On top of a pool robot's sealed motor box (x ±117, y −35 to 60 mm from the pump shaft, y forward, z up from the joint face, with a 3 mm O-ring and ten 3.5 mm screws at x ±32 and ±96, y −43 and 68, and x ±125, y 0) sits this cover, at 5 m depth, 60,000 a year. It carries the 1.1 kg pump motor (ears at x ±37, z −8, a 15.8 mm pilot 4 mm high, an 8 mm shaft upward through two 16 × 5 mm lip seals), the pump's shroud on feet at x ±52, z 17, and an M16 cable socket at x −90, y −8 that may be pulled with 120 N. Water flows over it to the impeller through an opening along its rear edge, 176 mm wide and up to z 31, where no child's finger (5.6 mm) may pass. Inside the box a pouch of desiccant stands at x 73, y −27, up to z −5.5, and the cover keeps it down.

One moulding in glass-filled PP closes the box, holds the pump and guards it. The plate is 3 mm thick. Ribs 5.5 mm deep cross its underside, mostly about 25 mm apart, and make such a strip some 4.4 times as stiff as plain plate against the water's 0.5 bar. A rim 8 mm high round the top keeps the O-ring pressed between the screws.

The pump's lip seals sit in a tower on the shaft's axis. The motor's pilot enters the same bore, so the shaft runs true in the lips. Screws for the motor and the shroud go into blind bosses, and no thread opens a leak. The socket has a recess 1.15 mm deep for its own 1.5 mm O-ring.

Along the rear edge stands a grid with 25 slots, 5 mm wide at 6.6 mm pitch. It is tied at head and foot, so the bars can't be spread. One slide forms all the slots.

The model, in FreeCAD:

```python
"""Box cover. The pump shaft stands at x = 0, y = 98, and the joint face lies at z = 130; y is forward and z up."""

import math
import FreeCAD as App
import Part
from FreeCAD import Vector

UP = Vector(0, 0, 1)
DOWN = Vector(0, 0, -1)
SIDES = (1, -1)
WALL = 2.5
DRAFT = 0.6
PILOT = {2.9: 2.3, 3.5: 2.8, 4.2: 3.3, 4.8: 3.8}
CLEAR = {2.9: 3.3, 3.5: 4, 4.2: 4.7, 4.8: 5.3}
BOSS = {2.9: 6.5, 3.5: 7.5, 4.2: 9, 4.8: 10}
TUB_TOP = 161
BOX_X, BOX_Y, BOX_Z, BOX_WALL, BOX_CORNER = (-117, 117), (63, 158), (69, 130), 3, 10
PUMP_Y = 98
PUMP_Z = (37, 122)
PUMP_EAR = 37
SHAFT_D = 8
BOX_SCREWS = [*((x, y) for x in (-96, -32, 32, 96) for y in (BOX_Y[0] - 8, BOX_Y[1] + 8)), (BOX_X[0] - 8, PUMP_Y), (BOX_X[1] + 8, PUMP_Y)]
COVER_RIM = 8
COVER_RIBS = (-73, -48, -22, 22, 48, 73, 100)
COVER_RIB = 5.5
SEAL = (16, 5)  # Lip seal 8 x 16 x 5
SHROUD_Z = (147, 196.2)
SHROUD_LEG = 52
FUNNEL = (88, 42.5)
GUARD_SLOT = 5
GUARD_PITCH = 6.6
SOCKET_AT = (-90, 90)


def level(z):
    return App.Placement(Vector(0, 0, z), App.Rotation())


def facing(y):
    """Sketch plane in x and z, which looks along -y."""
    return App.Placement(Vector(0, y, 0), App.Rotation(Vector(1, 0, 0), 90))


def lean(length, draft=DRAFT):
    return abs(length) * math.tan(math.radians(draft))


def outline(rect, grow=0, z=0):
    """A closed wire round a rectangle (u0, u1, v0, v1, radius), grown outward."""
    u0, u1, v0, v1, radius = rect
    u0, u1, v0, v1 = u0 - grow, u1 + grow, v0 - grow, v1 + grow
    if not radius:
        return Part.makePolygon([Vector(u0, v0, z), Vector(u1, v0, z), Vector(u1, v1, z), Vector(u0, v1, z), Vector(u0, v0, z)])
    r = radius + grow
    ends = []
    for u, v, start in ((u0 + r, v0 + r, 180), (u1 - r, v0 + r, 270), (u1 - r, v1 - r, 0), (u0 + r, v1 - r, 90)):
        angles = [math.radians(start + turn) for turn in (0, 45, 90)]
        ends.append([Vector(u + r * math.cos(a), v + r * math.sin(a), z) for a in angles])
    edges = []
    for here, there in zip(ends, ends[1:] + ends[:1]):
        edges.append(Part.Arc(*here).toShape())
        edges.append(Part.LineSegment(here[-1], there[0]).toShape())
    return Part.Wire(edges)


def centred(size, radius=0, at=(0, 0)):
    return (at[0] - size[0] / 2, at[0] + size[0] / 2, at[1] - size[1] / 2, at[1] + size[1] / 2, radius)


def prism(plane, rect, length, draft=0, grow=0):
    """An outline drawn along the plane's normal (against it, if length is negative), which narrows by the draft."""
    start = outline(rect, grow)
    if draft:
        solid = Part.makeLoft([start, outline(rect, grow - lean(length, draft), length)], True, True)
    else:
        solid = Part.Face(start).extrude(Vector(0, 0, length))
    solid.Placement = plane
    return solid


def rod(at, way, length, d, draft=0):
    if draft:
        return Part.makeCone(d / 2, d / 2 - lean(length, draft), length, Vector(*at), way)
    return Part.makeCylinder(d / 2, length, Vector(*at), way)


def boss(spots, way, length, d, draft=DRAFT):
    return [rod(at, way, length, d, draft) for at in spots]


def hole(spots, way, length, d, draft=0):
    return boss(spots, way, length, d, draft)


def pilot(spots, way, length, screw):
    """Holes for thread-forming screws, with a lead-in."""
    return hole(spots, way, length, PILOT[screw], DRAFT) + hole(spots, way, 0.5, PILOT[screw] + 1, 45)


def guard_slots(y, count, low, high):
    """A row of slots too narrow for a child's finger, drawn from behind."""
    return [prism(facing(y), centred((GUARD_SLOT, high - low), at=((k - (count - 1) / 2) * GUARD_PITCH, (low + high) / 2)), -6, 1) for k in range(count)]


def pair(x, y, z):
    return [(side * x, y, z) for side in SIDES]


BOX_PLAN = (*BOX_X, *BOX_Y, BOX_CORNER)
COVER_TOP = BOX_Z[1] + BOX_WALL


def box_flange(z, thick):
    plate = prism(level(z), (*BOX_X, *BOX_Y, 5), thick, grow=4.8)
    width = BOSS[3.5] + 1
    tabs = []
    for x, y in BOX_SCREWS:
        if y == PUMP_Y:
            tab = centred((16, width), 4.2, (x - math.copysign(3.75, x), y))
        else:
            tab = centred((width, 16), 4.2, (x, y + math.copysign(3.75, PUMP_Y - y)))
        tabs.append(prism(level(z), tab, thick))
    return plate.multiFuse(tabs).removeSplitter()


def funnel_guard():
    """A grid on the cover's rear rim keeps fingers out of the opening to the impeller"""
    y, top = BOX_Y[0], TUB_TOP - 0.3
    wall = prism(level(COVER_TOP), (4.5 - FUNNEL[0], FUNNEL[0] - 4.5, y - 3.2, y, 0), top - COVER_TOP, DRAFT)
    return wall.cut(guard_slots(y - 3.3, 25, COVER_TOP + COVER_RIM + 0.5, top - 2))


high = BOX_Z[1]
cover = box_flange(high, BOX_WALL)
lip = prism(level(high), BOX_PLAN, -3, 2, -BOX_WALL - 0.3).cut(prism(level(high), BOX_PLAN, -3, -2, -BOX_WALL - 2.3))
# Ribs against the water's pressure, one of which keeps the desiccant down, and a rim that keeps the O-ring squeezed between the screws
ribs = [prism(level(high), centred((2, BOX_Y[1] - BOX_Y[0] - 8), at=(x, sum(BOX_Y) / 2)), -COVER_RIB, 1) for x in COVER_RIBS]
rim_plan = (*BOX_X, *BOX_Y, 1.5)
rim = prism(level(COVER_TOP), rim_plan, COVER_RIM, 1, 2).cut(prism(level(COVER_TOP), rim_plan, COVER_RIM, -1))
cover = cover.multiFuse([lip, *ribs]).removeSplitter()
cover = cover.multiFuse([rim, funnel_guard()]).removeSplitter()

# Tower for the two lip seals
stack = PUMP_Z[1] + 4 + 2 * SEAL[1]
cover = cover.multiFuse(
    boss([(0, PUMP_Y, high + 1)], DOWN, high + 1 - PUMP_Z[1] - 0.5, SEAL[0] + 6, 1)
    + boss([(0, PUMP_Y, high + 1)], UP, stack + WALL - high - 1, SEAL[0] + 6, 1)
).removeSplitter()
cover = cover.cut(hole([(0, PUMP_Y, PUMP_Z[1])], UP, stack - PUMP_Z[1], SEAL[0] + 0.05, 0.7))
cover = cover.cut(hole([(0, PUMP_Y, PUMP_Z[1] + 0.5)], UP, 0.6, SEAL[0] + 1.2, 45))
cover = cover.cut(hole([(0, PUMP_Y, stack)], UP, WALL, SHAFT_D + 1.5))

# Blind bosses for the pump motor and the shroud
cover = cover.multiFuse(
    boss(pair(PUMP_EAR, PUMP_Y, high + 1), DOWN, high + 1 - PUMP_Z[1], BOSS[4.2])
    + boss(pair(PUMP_EAR, PUMP_Y, high + 1), UP, 5, BOSS[4.2])
    + boss(pair(SHROUD_LEG, PUMP_Y, SHROUD_Z[0]), DOWN, SHROUD_Z[0] - COVER_TOP + 1, BOSS[3.5], -DRAFT)
).removeSplitter()
cover = cover.cut(pilot(pair(PUMP_EAR, PUMP_Y, PUMP_Z[1]), UP, 11.5, 4.2))
cover = cover.cut(pilot(pair(SHROUD_LEG, PUMP_Y, SHROUD_Z[0]), DOWN, SHROUD_Z[0] - COVER_TOP, 3.5))
cover = cover.cut(hole([(*at, high) for at in BOX_SCREWS], UP, BOX_WALL, CLEAR[3.5]))
cover = cover.cut(hole([(*SOCKET_AT, high)], UP, BOX_WALL, 16.2))
cover = cover.cut(hole([(*SOCKET_AT, COVER_TOP)], DOWN, 1.15, 20))

result = cover.removeSplitter()
Part.show(result)
```
